Close the right side of a robot's tower. Lengths run forward from the tower's rear face, widths from its centre plane, heights from the floor.

- The foot cover below and the cap above share one outline: rear face, side at 285 mm, then from length 240 mm a slope 70° to the side's line. Corner radii are 30 and 55 mm.
- The foot cover ends at 215 mm height. The cap's edge is at 1,285 mm along the side, falls forward at 29° from length 90 mm, and rises inward at 21° across the rear.
- Rear post at 205 mm width, with M5 threads at heights 260, 370, 430, 705, 985 and 1,260 mm. The front panel ends at 163 mm width.
- A flush charging cover wraps the side below 470.5 mm, between widths of 240.5 mm on rear and slope.
- Lamp window 120 x 16 mm at length 136, height 1,186 mm, tilted with the cap's edge.
- The deck, 399 mm wide and 230 mm high, enters from behind.
- Two ribs will back the skin, at heights 503 and 1,108 mm, and tie it to the front post, which is 30 mm square, at length 230 and width 146 mm. People lean on it, and it is wiped down. 40 a year.

At 40 a year a press tool or mould won't pay for a skin over a metre high, and the outline bends in one direction only. So it is one sheet of 2 mm 5052, an alloy that takes bending well. It is laser-cut flat with every opening, then bent in small steps on a press brake at the 30 and 55 mm corners.

The rear flange runs in to 190 mm width, where six 5.5 mm holes meet the post. The front edge stops at 165 mm, 2 mm from the front panel. The top edge follows the cap with a 0.5 mm gap.

The charging cover takes the whole side away up to 471 mm. Two legs remain: a 50 mm strip on the rear face and an 80 mm one on the slope. They carry the skin down to 216 mm, 1 mm above the foot cover.

The rear leg is screwed to its post, but the one on the slope would by itself hang free for 255 mm, too weak to be leant on. A push of 3 N at its foot would move it 4 mm, against the front panel. A pull of 50 N there would stress it to 50 x 255 / (80 x 2² / 6) = 239 MPa, and 5052-H32 yields at about 190 MPa. So an angle of 3 mm 5052 is welded to its inside by the edges of one flange, from 222 mm height up to 490 mm, past the opening and just short of the lower rib. The other flange lies on the front panel's side, where the panel's lowest M5 screw, at 300 mm height, holds both to the front post.

A pull at the foot now bends that flange edgewise, where it is stiff. The worst place is the foot's corner beside the charging cover, 80 mm from the angle's bend. Even if only 80 mm of the flange's height resists, 50 N there makes 50 x 80 / (80 x 3² / 6) = 33 MPa. The screw has to wait until the shell is on, and goes in through the charging opening. An M5 x 16 passes 5 mm of angle and panel and leaves 11 mm for the post.

A notch up to 233 mm passes the deck's corner. The lamp slot is 120.4 x 16.4 mm, which lets the window enter without force.

The model, in build123d:

```python
"""Right shell."""

from functools import cache
from math import radians, sin, tan
from build123d import *

RIGHT, LEFT = -1, 1
SIDES = (RIGHT, LEFT)
CLEAR = {3: 3.4, 4: 4.5, 5: 5.5, 6: 6.6, 8: 9, 10: 11}  # ISO 273 clearance holes
DECK_SKIN = 1.5
FRAME_IN = 193
FRAME_T = 5
FRAME_TOP = 227
FRAME_OUT = FRAME_IN + FRAME_T
DECK_HALF = FRAME_OUT + DECK_SKIN
TOWER_HALF = 285
TOWER_CORNER = 240
FACET_ANGLE = 70
SEAM_Y = 165
REAR_R = 30
CORNER_R = 55
SHELL_T = 2
TOWER_TOP, EAVES_Z, CREASE_X, BEVEL_ANGLE, EAVES_ANGLE, CONSOLE_ANGLE, CAP_EDGE = 1346, 1290, 90, 21, 29, 31, 5
WAIST_Z = 216
CART_BUFFER_ZS = (260, 370)
COVER_TOP = 471
COVER_END_Y = 240
SIDE_LIGHT = (120, 16)
SIDE_LIGHT_AT = (136, 1186)
POST_W = 30
PLATE_T = 6
BASE_TOP = FRAME_TOP + PLATE_T
REAR_POST = (SHELL_T + POST_W / 2, 205)
REAR_SCREW_ZS = (430, 705, 985, 1260)
REAR_POST_ZS = CART_BUFFER_ZS + REAR_SCREW_ZS
FRONT_POST = (230, 146)
FRONT_SCREW_ZS = (300, 660, 1020)
LEG_ANGLE_T, LEG_ANGLE_ZS, LEG_ANGLE_Y = 3, (222, 490), 230  # angle inside the slope's leg: thickness, heights, outer edge


def outline(points, plane=Plane.XY):
    """A closed sketch through points (u, v) or (u, v, corner radius)."""
    corners, rounds = [Vector(*p[:2]) for p in points], []
    for k, (corner, p) in enumerate(zip(corners, points)):
        a, b = ((corners[n % len(points)] - corner).normalized() for n in (k - 1, k + 1))
        r, half = p[2] if len(p) > 2 else 0, radians(a.get_angle(b)) / 2
        rounds.append((corner + a * r / tan(half), corner + (a + b).normalized() * (r / sin(half) - r), corner + b * r / tan(half)) if r else (corner,))
    edges = []
    for before, arc in zip(rounds[-1:] + rounds, rounds):
        if (arc[0] - before[-1]).length > 1e-6:
            edges.append(Edge.make_line(before[-1], arc[0]))
        if len(arc) == 3:
            edges.append(Edge.make_three_point_arc(*arc))
    face = Face(Wire(edges))
    return plane * (face if face.normal_at().Z > 0 else -face)


def inset(points, by, closed=False):
    """The path that runs so far to the left of these points."""
    corners, out = [Vector(*p[:2]) for p in points], []
    for k, p in enumerate(points):
        before, after = corners[k] - corners[k - 1], corners[(k + 1) % len(points)] - corners[k]
        if not closed:
            before, after = after if k == 0 else before, before if k == len(points) - 1 else after
        a, b = (Vector(0, 0, 1).cross(way.normalized()) for way in (before, after))
        q = corners[k] + (a + b) * by / (1 + a.dot(b))
        out.append((q.X, q.Y, *[r - by if a.cross(b).Z > 0 else r + by for r in p[2:]]))
    return out


def folded(points, t, plane=Plane.XY):
    """The section of a bent sheet: one face follows the points, the metal lies to their left."""
    return outline([*points, *inset(points, t)[::-1]], plane)


def box_points(u0, u1, v0, v1, *radius):
    return [(u0, v0, *radius), (u1, v0, *radius), (u1, v1, *radius), (u0, v1, *radius)]


def centred(length, width, *radius, at=(0, 0)):
    return box_points(at[0] - length / 2, at[0] + length / 2, at[1] - width / 2, at[1] + width / 2, *radius)


def prism(points, start, end, plane=Plane.XY, mode=Mode.ADD):
    extrude(outline(points, plane.offset(start)), end - start, mode=mode)


def pocket(points, start, end, plane=Plane.XY):
    prism(points, start, end, plane, Mode.SUBTRACT)


def bosses(d, places, start, end, plane=Plane.XY, mode=Mode.ADD):
    with Locations(*[plane * Pos(u, v, (start + end) / 2) for u, v in places]):
        Cylinder(d / 2, abs(end - start), mode=mode)


def holes(d, places, start, end, plane=Plane.XY):
    bosses(d, places, start, end, plane, Mode.SUBTRACT)


SIDE_VIEW, END_VIEW = Plane.XZ, Plane.YZ  # (x, z) seen from the right; (y, z) seen from ahead


def on_facet(y):
    return TOWER_CORNER + (TOWER_HALF - y) / tan(radians(FACET_ANGLE)), -y


SIDE_CORNERS = [(0, -TOWER_HALF, REAR_R), (TOWER_CORNER, -TOWER_HALF, CORNER_R)]
REAR_OPENING = REAR_POST[1] - POST_W / 2
COVER_PATH = [(0, -COVER_END_Y), *SIDE_CORNERS, on_facet(COVER_END_Y)]
SIDE_LIGHT_PLANE = Plane(Pos(SIDE_LIGHT_AT[0], SHELL_T - TOWER_HALF, SIDE_LIGHT_AT[1]) * SIDE_VIEW.location * Rot(0, 0, -EAVES_ANGLE))


@cache
def roof(drop, eaves_only=False):
    """All that lies under the tower's top, lowered by drop: two bevels on each side, the flat and the console slope."""
    bevel, eaves, slope = (tan(radians(a)) for a in (BEVEL_ANGLE, EAVES_ANGLE, CONSOLE_ANGLE))
    with BuildPart() as under:
        prism(box_points(-20, 330, -TOWER_HALF - 20, TOWER_HALF + 20), 0, TOWER_TOP + (80 if eaves_only else -drop))
        for s in SIDES:
            for fall in (0, eaves):
                split(bisect_by=Plane((CREASE_X, s * TOWER_HALF, EAVES_Z - drop), z_dir=(fall, s * bevel, 1)), keep=Keep.BOTTOM)
        if not eaves_only:
            split(bisect_by=Plane((CREASE_X, 0, TOWER_TOP - drop), z_dir=(slope, 0, 1)), keep=Keep.BOTTOM)
    return under.part


@cache
def side_shell():
    skin = outline([(0, -REAR_OPENING), *SIDE_CORNERS, on_facet(SEAM_Y), (100, -100)], Plane.XY.offset(WAIST_Z))
    walls = extrude(skin, TOWER_TOP, mode=Mode.PRIVATE).solid().intersect(roof(CAP_EDGE + 0.5, True))
    outer = [f for f in walls.faces() if abs(f.normal_at().Z) < 0.01 and f.center().Y < -REAR_OPENING]
    with BuildPart() as shell:
        for face in outer:
            thicken(face, -SHELL_T)
        pocket(box_points(-DECK_HALF - 2, 0, WAIST_Z, BASE_TOP), 0, SHELL_T, END_VIEW)  # passes the deck
        holes(CLEAR[5], [(-REAR_POST[1], z) for z in REAR_POST_ZS], 0, SHELL_T, END_VIEW)
        pocket(centred(SIDE_LIGHT[0] + 0.4, SIDE_LIGHT[1] + 0.4, 3.2), 0, SHELL_T, SIDE_LIGHT_PLANE)
    return shell.part


@cache
def make_right_shell():
    """An angle welded inside the slope's leg ties it to the front post, by the front panel's lowest screw."""
    (low, high), post_side = LEG_ANGLE_ZS, FRONT_POST[1] + POST_W / 2
    with BuildPart() as shell:
        add(side_shell())
        extrude(folded(inset(COVER_PATH, -1), SHELL_T + 2), COVER_TOP, mode=Mode.SUBTRACT)
        # one flange lies inside the skin, the other outside the front panel, which is as thick
        path = inset([on_facet(LEG_ANGLE_Y), (*on_facet(post_side), SHELL_T + 2 * LEG_ANGLE_T), (FRONT_POST[0] - 10, -post_side)], SHELL_T)
        extrude(folded(path, LEG_ANGLE_T, Plane.XY.offset(low)), high - low)
        holes(CLEAR[5], [(FRONT_POST[0], FRONT_SCREW_ZS[0])], post_side + SHELL_T, post_side + SHELL_T + LEG_ANGLE_T, SIDE_VIEW)
    return shell.part


result = make_right_shell()
```
